Finished fibre splices, each in a stiff sleeve 2.4 mm across and 40 to 60 mm long, need a place that grips them without tools and lets them go again. Each of these parts takes twelve. Four sit in one row along the flat floor of a steel tray, 97 mm wide between its walls; the row may be 170 mm long and 20 mm high. From each sleeve's end the fibre runs straight for 5 mm, then turns to run along the wall at a radius of 30 mm or more, with 5 mm kept at the wall for coils and play. The air is dry, between -40 and +60 °C. The yearly need is 8,000.

Rubber ribs can give and grip, so the holder is compression moulded in EPDM, with slots open along the mould's pull. Slots 2.2 mm wide squeeze the 2.4 mm sleeves. At 6.5 mm deep they hold two, one above the other, so six slots take twelve.

Square across the tray, a 60 mm sleeve would leave 18.5 mm to the wall, too little for a 30 mm turn. The slots slant 35 degrees, which leaves about 15 mm after lead and coils but only 55 degrees to turn: 15 / (1 - cos 55°) = 35 mm.

The ends are cut on the same slant, so holders nest at a 33.2 mm pitch and four take 154 mm. Two 8 mm combs with an open middle grip each sleeve in two places; at 30 mm wide, even the 40 mm sleeve spans both. Rib tops have 0.5 mm radii to lead it in, and the 2 mm floor is flat for tape.

The part in FreeCAD (millimetres):

```python
"""Splice holder."""

import FreeCAD as App
import Part
from FreeCAD import Vector

SLOTS, SLOT_W, RIB_W, SLOT_DEPTH, RIB_R = 6, 2.2, 2, 6.5, 0.5
SLANT = 35  # lets the fibres turn to the walls at a radius over 30
HOLDER_W = 30
HOLDER_T = 2
COMB_W = 8
HOLDER_L = SLOTS * (SLOT_W + RIB_W) + RIB_W
HOLDER_H = HOLDER_T + SLOT_DEPTH


def slanted_box(width, y, z, height):
    """Long box across the holder, from y to y + width, turned by SLANT."""
    box = Part.makeBox(3 * HOLDER_W, width, height, Vector(-1.5 * HOLDER_W, y, z))
    return box.rotated(Vector(0, 0, 0), Vector(0, 0, 1), SLANT)


holder = Part.makeBox(
    HOLDER_W, 3 * HOLDER_L, HOLDER_H, Vector(-HOLDER_W / 2, -1.5 * HOLDER_L, 0)
).common(slanted_box(HOLDER_L, -HOLDER_L / 2, 0, HOLDER_H))

channel_w = HOLDER_W - 2 * COMB_W
channel = Part.makeBox(
    channel_w, 3 * HOLDER_L, SLOT_DEPTH, Vector(-channel_w / 2, -1.5 * HOLDER_L, HOLDER_T)
)
slots = [
    slanted_box(SLOT_W, -HOLDER_L / 2 + RIB_W + i * (SLOT_W + RIB_W), HOLDER_T, SLOT_DEPTH)
    for i in range(SLOTS)
]
holder = holder.cut(channel).cut(slots).removeSplitter()

# long top edges of the ribs
rib_edges = [
    e for e in holder.Edges
    if e.BoundBox.ZMin > HOLDER_H - 0.01 and e.BoundBox.XLength > 0.01
]
holder = holder.makeFillet(RIB_R, rib_edges)  # leads the sleeve in

result = holder
Part.show(result)
```
